Two supply cables reach a heater from the 35 mm gap behind it and have to enter the cabinet at its back. This piece gives them room to turn and a wall to enter through.

- Cables: 11 mm, rising from near the floor.
- Each enters through a bought M20 gland: 25 mm across flats, 27 mm long outside the wall it sits in, with a 26 mm locknut inside. Gland axes are 48 mm apart.
- The back panel is 0.8 mm steel with an opening 92 mm wide and 96 mm high.
- Inside the cabinet, 117 mm of width is free around the opening, but for the tip of a case screw, which reaches 6 mm in from one side, level with the opening's middle and 10 mm in front of the panel. In height, 177 mm is free, from 42 mm below the opening's lower edge to 39 mm above its upper edge.
- Live terminals are above, so the cabinet must stay closed to fingers here.
- Loads: cable weight and an occasional tug.
- Annual need: 20,000.

A gland pointing straight back would leave 35 − 27 = 8 mm for an 11 mm cable to turn in, so I sink the glands in a niche and let them point down. The box is 96 mm wide, 100 mm high and 44 mm deep inside. A gland's corners are 29 mm across, which leaves about 7 mm in front and behind, and 73 mm stays free below it for the cable to bend.

The two 20.2 mm holes are in the roof, 48 mm apart and midway in the depth. The locknuts are tightened from inside the cabinet.

Galvanised DX51D, 0.8 mm thick like the back panel, is pierced, blanked and folded. Flanges of 18 mm above and below lie on the panel for spot welding. The side walls stop 1 mm short of the panel, so they can't hold the flanges off it. The corners stay open by no more than a small bend relief.

CAD program (FreeCAD, mm):

```python
"""Gland box, in its place in the heater. The origin is on the floor, under the middle of the cabinet's front face; x runs to
the right as seen from the front, y to the rear, z up. The back panel's opening is centred on x = 522, z = 120."""

import FreeCAD as App
import Part
from FreeCAD import Vector

DEPTH = 255
SKIN = 0.8
SKIN_RELIEF = 3 * SKIN
LAP = 18
REAR_Y = DEPTH - 2 * SKIN
SUPPLY_XS = (498, 546)
GLAND_Z = 170
GLAND_D = 20
NICHE_W, NICHE_H, NICHE_DEPTH = 96, 100, 44  # the glands point down in a niche of the back, where the cables have room to bend
SUPPLY_X, GLAND_Y = sum(SUPPLY_XS) / 2, REAR_Y - NICHE_DEPTH / 2
GLANDS_AT = [(x, GLAND_Y) for x in SUPPLY_XS]


def folded(t, normal, length, face):
    """Sheet t thick, extruded by length along the normal. Its section follows the corners in face, with the metal on
    their left; the inner radius of the bends is t."""
    left = [normal.cross(b - a).normalize() * t for a, b in zip(face, face[1:])]
    steps = [left[0], *((a + b) * (1 / (1 + a.dot(b) / t ** 2)) for a, b in zip(left, left[1:])), left[-1]]
    back = [p + step for p, step in zip(face, steps)]
    sheet = Part.Face(Part.makePolygon([*face, *back[::-1], face[0]])).extrude(normal * length)
    inner, outer = [], []
    for k in range(1, len(face) - 1):
        turns_left = left[k - 1].cross(left[k]).dot(normal) > 0
        inner.append(back[k] if turns_left else face[k])
        outer.append(face[k] if turns_left else back[k])
    for corners, radius in ((inner, t), (outer, 2 * t)):
        middles = [p + normal * (length / 2) for p in corners]
        edges = [e for e in sheet.Edges if any(e.CenterOfMass.distanceToPoint(m) < 1e-4 for m in middles)]
        sheet = sheet.makeFillet(radius, edges)
    return sheet


x0, x1, front, low = SUPPLY_X - NICHE_W / 2, SUPPLY_X + NICHE_W / 2, REAR_Y - NICHE_DEPTH, GLAND_Z - NICHE_H
inset = SKIN_RELIEF - SKIN
box_section = [(REAR_Y, low - LAP), (REAR_Y, low), (front, low), (front, GLAND_Z), (REAR_Y, GLAND_Z), (REAR_Y, GLAND_Z + LAP)]
box = folded(SKIN, Vector(1, 0, 0), x1 - x0 - 2 * inset, [Vector(x0 + inset, y, z) for y, z in box_section])
sides_section = [(x1, REAR_Y - 1), (x1, front), (x0, front), (x0, REAR_Y - 1)]
sides = folded(SKIN, Vector(0, 0, 1), NICHE_H - 2 * inset, [Vector(x, y, low + inset) for x, y in sides_section])
holes = [Part.makeCylinder((GLAND_D + 0.2) / 2, 4, Vector(x, y, GLAND_Z)) for x, y in GLANDS_AT]

result = box.fuse(sides).cut(holes).removeSplitter()
Part.show(result)
```
